Three AA cells (14.5 mm across, 50.3 mm long) lie across the back of a toy's helmet, one above another at 14.9 mm pitch, and this part holds them and shuts them off from the gears and wires in front. Take the middle cell's axis and the helmet's seam plane as datum. Sockets of 4.2 mm, 6.1 mm outside, in both helmet halves begin 38.1 mm from the seam, straight above and below that axis, at heights of -20.5 and +4.5 mm. The cell door's captive M2.5 screw enters from behind at height -26.5 mm; its boss seats 13 mm behind the axis, and the screw needs a steel nut, 5 mm over flats and 2 mm thick, from 8.85 mm behind it. The washer that keeps the screw in the door, 5 mm across and 0.3 mm thick, lies between door and boss. Two hooks at the door's top reach 4 mm in front of the axis, from 25.9 mm above it. Stamped contacts, 0.4 mm thick with 3 mm tails, stand 28.4 mm from the seam at each cell, and springs press with about 5 N a cell. With the door off, no gap to the works may exceed 1 mm. A screwdriver must not push the nut out, fingers must reach the cells, and 100,000 are made a year.

Holding cells, closing off the works and anchoring the door can be one ABS moulding, so I combine tray, bulkhead and nut boss. The bulkhead and a shelf under the cells follow the inside of the helmet at 0.4 mm.

The tray is 56.8 mm long inside, with a 1 mm floor and sides of 0.9 to 1.2 mm. Sloping cradles stand between the cells, and the top and bottom walls are cut away on both sides so that a finger can lift a cell. Slots of 3.2 x 1 mm in the floor take the contacts' tails, which fold over behind it.

Flat tabs, 3.7 x 1.5 mm, reach 42 mm from the seam and are trapped in the round sockets as the halves close.

The nut is pressed into a hexagon from the front. A driver pushes it the same way out, so a press fit alone is a poor stop. The socket is moulded 2.2 mm over the nut, and a hot punch melts that down to a rim 0.7 mm high with a 3.6 mm bore.

With the door off its screw is out too, and the nut's open thread alone leaves a 2 mm hole to the works, where 1 mm is allowed. So after staking, an ABS disc, 5.9 mm across and 1 mm thick, is glued into the front end of the nut's well and closes it. The well narrows from 5.95 to 5.8 mm, which stops the disc about 5 mm in front of the rim, clear of the screw's tip.

The part in build123d (millimetres):

```python
"""Cell box. X points forward, Y up and Z to the toy's right from the seam; the middle cell's axis lies at X -31.5, Y 173.5.
A hot punch melts the top of the nut's socket down to a rim, which takes the screwdriver's push. Then a glued disc closes the nut's well."""

import functools
import math
from contextlib import contextmanager
from build123d import *

CUT, CLIP = Mode.SUBTRACT, Mode.INTERSECT
DRAFT = 1
FINE = 0.8
WALL = 1.25
RIB = 1
PLAY = 0.1
CORNER = 0.6
BIG_CLEAR = 2.8
HEAD_CENTRE = (-3, 163)
HEAD_ROWS = [(0, -56.8, 50.7, 122, 210.8), (6.6, -56.5, 50.5, 122.1, 210.7), (13.2, -55.7, 50, 122.5, 210.5), (19.7, -54.3, 49.1, 123.3, 210),
             (26, -52, 47.6, 124.4, 209.2), (31.9, -48.9, 45.5, 126.3, 207.9), (37.1, -45, 42.6, 129.3, 205.5), (41, -40.6, 39.2, 133.8, 201.8),
             (44.1, -36.4, 35.4, 138.6, 197), (46.6, -32.2, 31, 142.6, 192.4), (48.2, -27.6, 25, 147.4, 187.8), (49, -22.6, 18, 153, 183.4)]
HEAD_FULL, CHIN_FULL = 2.4, 2.65  # 2 would be an ellipse
CHEEK = HEAD_ROWS[-1][0]
CREST_ROWS = [(16, 221.8, -3), (2, 221.6, 5), (-12, 219.2, 15), (-25, 214.2, 26), (-37, 206.8, 37), (-46.4, 197.4, 52), (-51.6, 185, 66)]  # along its top: place, lean
CREST_FRONT, CREST_LEAN = (11.7, 211), 16
DOOR_SCREW = 147
DOOR_WALL = WALL
BOX_X, BOX_TABS, BOX_HALF = -31.5, (153, 178), 38
CELL_D = 14.5
CELL_Y = (158.6, 173.5, 188.4)
SHELF_Y = 137.5
DOOR_SEAT = -44.5
DOOR_NUT = 5.4
NUT_FLATS = 5
NUT_T, NUT_WELL = 2, 5.8  # the nut's height; the bore that leads to its socket
NUT_STAKE, NUT_RIM = 2.2, (3.6, 0.7)  # the socket is moulded so far over the nut; bore and height of the rim that this is staked to
NUT_DISC = 1  # thickness of the ABS disc, 5.9 across, that is glued into the well
RETAINER = (5, 1.95, 0.3)  # the washer that keeps the M2.5 screw in the door: outside, bore, thickness
CONTACT_Z = 28.4
CONTACT_T = 0.4
CONTACT_TAIL = 3


def polar(r, angle, at=(0, 0)):
    return at[0] + r * math.cos(math.radians(angle)), at[1] + r * math.sin(math.radians(angle))


def slope(angle):
    return math.tan(math.radians(angle))


FRONT = Plane((0, 0, 0), x_dir=(0, 0, -1), z_dir=(1, 0, 0))  # its axes: across, up, forward


@contextmanager
def drawn(z0, z1, mode=Mode.ADD, draft=DRAFT, plane=Plane.XY, corner=0):
    """A sketch at z0, extruded to z1; it narrows on the way by the draft. corner: the radius round its far end, which is a pocket's floor."""
    with BuildSketch(plane.offset(z0)) as sketch:
        yield sketch
    way = plane.z_dir * math.copysign(1, z1 - z0)
    solids = [Solid.extrude(face, way * abs(z1 - z0)) for face in sketch.sketch.faces()]
    if draft:
        neutral = Plane(plane.offset(z0).origin, z_dir=way)
        solids = [s.draft([f for f in s.faces() if abs(f.normal_at().dot(way)) < 0.5], neutral, draft) for s in solids]
    add([eased(s, corner, way) for s in solids] if corner else solids, mode=mode)


def eased(solid, r, way):
    """Rounds the edges of the face that lies furthest along that way."""
    return solid.fillet(r, solid.faces().sort_by(Axis((0, 0, 0), way))[-1].edges())


def inside_corners(part, longer):
    """The edges over that length in which two faces of a part meet in a sharp inside corner."""
    solid, normals = part.solid(), {}
    for face in solid.faces():
        for edge in (e for e in face.edges() if e.length > longer):
            normals.setdefault(edge, []).append(face.normal_at(edge @ 0.4))
    return ShapeList(edge for edge, (a, *b) in normals.items() if b and a.get_angle(b[0]) > 50 and solid.is_inside(edge @ 0.4 + (a - b[0]) * 0.05))


def peg(d, z0, z1, *places, mode=Mode.ADD, draft=FINE, plane=Plane.XY):
    """Round pegs or holes, d across at z0, that narrow toward z1 by the draft (or widen, if it is negative)."""
    way, high = plane.z_dir * math.copysign(1, z1 - z0), abs(z1 - z0)
    seats = [Plane(plane.from_local_coords((x, y, z0)), x_dir=plane.x_dir * 0.6 + plane.y_dir * 0.8, z_dir=way) for x, y in places or [(0, 0)]]
    add([Solid.make_cone(d / 2, d / 2 - high * slope(draft), high, s) if draft else Solid.make_cylinder(d / 2, high, s) for s in seats], mode=mode)


def hole(d, z0, z1, *places, draft=0, plane=Plane.XY):
    peg(d, z0, z1, *places, mode=CUT, draft=draft, plane=plane)


def block(x0, x1, y0, y1, z0, z1, mode=Mode.ADD, draft=FINE, plane=Plane.XY):
    """A rib, pad or pocket of that outline at z0, which narrows toward z1 by the draft."""
    e = abs(z1 - z0) * slope(draft)
    a, b = ([plane.from_local_coords(p) for p in ((x0 + k, y0 + k, z), (x1 - k, y0 + k, z), (x1 - k, y1 - k, z), (x0 + k, y1 - k, z))] for k, z in ((0, z0), (e, z1)))
    sides = [a, b, *([a[k - 1], a[k], b[k], b[k - 1]] for k in range(4))]
    add(Solid(Shell([Face(Wire.make_polygon(side)) for side in sides])), mode=mode)


def outline(*corners):
    """A face through corners (x, y) or (x, y, radius)."""
    face = Face(Wire.make_polygon([c[:2] for c in corners]))
    for x, y, r in (c for c in corners if len(c) > 2):
        face = face.fillet_2d(r, [min(face.vertices(), key=lambda v: math.hypot(v.X - x, v.Y - y))])
    return face if face.normal_at().Z > 0 else -face


def both(*corners):
    """The corners of a right half, and their mirror images about the Y axis."""
    return [*corners, *((-c[0], *c[1:]) for c in corners[::-1] if c[0])]


def twin(*corners):
    """The corners of an upper half, and their mirror images about the X axis."""
    return [*corners, *((c[0], -c[1], *c[2:]) for c in corners[::-1] if c[1])]


def prism(face, z0, z1, plane=Plane.XY):
    return Solid.extrude(plane.offset(z0) * face, plane.z_dir * (z1 - z0))


def oval(back, front, low, top, centre, full, chin):
    """Points round a full oval."""
    points = []
    for k in range(28):
        c, s = polar(1, 250 + k * 360 / 28)
        n = chin if c > 0 > s else full
        r = (abs(c) ** n + abs(s) ** n) ** (-1 / n)
        points.append((centre[0] + r * abs(c) * ((front if c > 0 else back) - centre[0]), centre[1] + r * abs(s) * ((top if s > 0 else low) - centre[1])))
    return points


def ring(points):
    return Wire([Edge.make_spline(points, periodic=True, parameters=list(range(len(points) + 1)))])


@functools.cache
def head(depth=0):
    """The helmet, so much under its surface."""
    rims = []
    for k, row in enumerate(HEAD_ROWS):
        before, after = HEAD_ROWS[max(k - 1, 0)], HEAD_ROWS[min(k + 1, len(HEAD_ROWS) - 1)]
        steps = [abs(b - a) for a, b in zip(before[1:], after[1:])]
        leans = [math.atan2(s, after[0] - before[0]) * bool(k) for s in steps]
        z = row[0] - depth * math.sin(sum(leans) / 4)
        edges = [v + way * (depth - (row[0] - z) * math.sin(lean)) / math.cos(lean) for v, way, lean in zip(row[1:], (1, -1, 1, -1), leans)]
        rims.append((z, oval(*edges, HEAD_CENTRE, HEAD_FULL, CHIN_FULL)))
    rims = [(-z, points) for z, points in rims[:0:-1]] + rims
    return Solid.make_loft([ring([(x, y, z) for x, y in points]) for z, points in rims])


def brow(depth):
    """All that lies before the crest's front face, which sweeps back a little from the seam."""
    seat = Plane((CREST_FRONT[0] - depth, CREST_FRONT[1], 0), x_dir=(*polar(1, CREST_LEAN), 0), z_dir=(*polar(1, 90 + CREST_LEAN), 0))
    return prism(outline(*twin((0, 0), (-1, 40), (90, 40))), -40, 40, seat)


@functools.cache
def crest(depth=0):
    """The ridge over the helmet: it sinks into the back of the head."""
    profile = outline(*both((0, -depth), (15.4 - depth * 0.6, -1.3 - depth, 5 - depth), (19 - depth * 0.6, -10.2 - depth, 4 + depth), (28 - depth, -13.8 - depth), (28 - depth, -20)))
    with BuildPart() as ridge:
        add(Solid.make_loft([Plane((x, y, 0), x_dir=(0, 0, 1), z_dir=(*polar(-1, lean), 0)) * profile.outer_wire() for x, y, lean in CREST_ROWS]))
        add(brow(depth), mode=CUT)
    return ridge.part


CELL_FLOOR = BOX_X + CELL_D / 2 + 0.15
NUT_X = DOOR_SEAT - WALL + DOOR_NUT
CONTACT_SLOTS = [(way * (CONTACT_Z - CONTACT_T / 2), y) for way in (1, -1) for y in CELL_Y]


def box_front():
    """The front of the bulkhead that closes the battery compartment, from its shelf up; it steps forward over the cells to clear the door's hooks."""
    top = CELL_Y[2] + 7.5
    return [(BOX_X + 0.75, SHELF_Y - 0.7), (BOX_X + 0.75, top + 0.3), (CELL_FLOOR + RIB, top + 0.8), (CELL_FLOOR + RIB, 222)]


def cell_box_blank():
    """The box as moulded. With the door off, it leaves no gap over 0.6 to the works, except the nut's well, which a disc closes after staking."""
    low, top, mouth = CELL_Y[0] - 7.5, CELL_Y[2] + 7.5, NUT_X + NUT_T + NUT_STAKE
    back = [(CELL_FLOOR, 222), (CELL_FLOOR, top + 1.85, CORNER), (BOX_X - 0.25, top + 1.43), (BOX_X - 0.25, SHELF_Y + 0.7, CORNER), (-50, SHELF_Y + 0.45), (-50, SHELF_Y - 0.45)]
    with BuildPart() as box:
        for x in (CELL_FLOOR + RIB, -39):
            block(-CONTACT_Z - 1.3, CONTACT_Z + 1.3, low - 1.2, top + 1.2, BOX_X, x, plane=FRONT)
        add(prism(outline(*box_front(), *back), -CHEEK, CHEEK))
        fillet(inside_corners(box, 40).filter_by_position(Axis.Y, low - 2, top), CORNER)
        add(head(DOOR_WALL + 0.4) + crest(DOOR_WALL + 0.4), mode=CLIP)
        for y in BOX_TABS:
            for way in (1, -1):  # clears the body's sockets
                block(*sorted((way * BOX_HALF, way * 50)), y - 3.45, y + 3.45, BOX_X - 1, BOX_X + 1, CUT, 0, FRONT)
            block(-BOX_HALF - 4, BOX_HALF + 4, y - 1.85, y + 1.85, BOX_X - 0.75, BOX_X + 0.75, draft=0, plane=FRONT)
        peg(8, DOOR_SEAT, BOX_X, (0, DOOR_SCREW), draft=-FINE, plane=FRONT)
        hole(RETAINER[0] + 2 * PLAY, DOOR_SEAT, DOOR_SEAT + RETAINER[2] + PLAY, (0, DOOR_SCREW), plane=FRONT)
        hole(BIG_CLEAR, DOOR_SEAT, NUT_X, (0, DOOR_SCREW), plane=FRONT)
        hole(NUT_WELL, mouth, BOX_X + 2, (0, DOOR_SCREW), draft=-FINE, plane=FRONT)
        with drawn(NUT_X, mouth, CUT, 0, FRONT):  # an ISO 4032 M2.5 nut is pressed in from the front
            with Locations((0, DOOR_SCREW)):
                RegularPolygon(NUT_FLATS / 2 - 0.02, 6, major_radius=False)
        block(-CONTACT_Z, CONTACT_Z, low, top, CELL_FLOOR, -45, CUT, -FINE, FRONT)
        fillet(inside_corners(box, 50).filter_by(Axis.Z).filter_by_position(Axis.Y, low - 0.1, top + 0.1), CORNER)  # the contacts stand in the corners at the ends
        for y in ((CELL_Y[0] + CELL_Y[1]) / 2, (CELL_Y[1] + CELL_Y[2]) / 2):  # cradles
            block(-20, 20, y - 2, y + 2, CELL_FLOOR, CELL_FLOOR - 3.4, draft=24, plane=FRONT)
        for z, y in CONTACT_SLOTS:
            block(*sorted((z + math.copysign(CONTACT_T / 2, z), z - math.copysign(0.8, z))), y - CONTACT_TAIL / 2 - PLAY, y + CONTACT_TAIL / 2 + PLAY, CELL_FLOOR, CELL_FLOOR + 2, CUT, 0, FRONT)
        for way in (1, -1):  # a finger reaches the cells here
            block(*sorted((way * 7, way * 26.6)), low - 3, top + 3, BOX_X - 1, -45, CUT, -FINE, FRONT)
    return box.part


face, (bore, high) = NUT_X + NUT_T, NUT_RIM
with BuildPart() as box:
    add(cell_box_blank())
    peg(NUT_WELL + 1, face, face + high, (0, DOOR_SCREW), draft=0, plane=FRONT)
    hole(NUT_WELL, face + high, BOX_X, (0, DOOR_SCREW), plane=FRONT)
    hole(bore, face, face + high, (0, DOOR_SCREW), plane=FRONT)
    peg(NUT_WELL + 1, BOX_X - NUT_DISC, BOX_X, (0, DOOR_SCREW), draft=0, plane=FRONT)  # the glued disc, drawn as one with the box

result = box.part
```
